Forty of these are needed a year, two for each instrument cabinet. They are ledges that carry the side edges of a heavy equipment tray as it slides in and out.

- Each sits on the inner face of a side rail, which is square steel tube, 40 × 40 × 4 mm, with corners of radius 4.
- It fills the space between two cross members 495 mm apart. Its top is level with theirs and with the rail's, so that the tray never catches.
- The tray's edge runs 4 mm from the rail's face.
- The tray weighs about 50 kg loaded; one side may carry half, at the ledge's free edge.
- It becomes a permanent part of the steel frame.

A ledge on a flat face wants one leg to stand on and one to fasten by, which is what an angle section is. I saw it from S235 angle, 30 × 30 × 4, and weld it to the rail. Nothing has to be drilled.

The upper leg reaches 30 mm from the rail, so 26 mm lie under the tray. If half the load, 245 N, sat at the free edge on only 50 mm of length, the bending stress would be 245 × 26 / (50 × 4² / 6) = 48 MPa, which is low for this steel. The other leg hangs down 30 mm and stays within the rail's 40.

The length is 493 mm: 1 mm free at each end lets it drop between the cross members.

The part in CadQuery (millimetres):

```python
"""Tray runner, drawn on end: its length runs along z, x = 0 lies on the rail, and y = 0 is its top, with +y pointing down."""

import cadquery as cq

TUBE = 40
POST_X = (-175, 80, 615)

RUNNER = 30
RUNNER_WALL = 4
TRAY_RUNNER_X = (POST_X[1] + TUBE / 2 + 1, POST_X[2] - TUBE / 2 - 1)  # between the cross tubes, and level with them
length = TRAY_RUNNER_X[1] - TRAY_RUNNER_X[0]

result = (
    cq.Workplane("XY")
    .polyline([(0, 0), (RUNNER, 0), (RUNNER, RUNNER_WALL), (RUNNER_WALL, RUNNER_WALL), (RUNNER_WALL, RUNNER), (0, RUNNER)])
    .close()
    .extrude(length / 2, both=True)
)
```
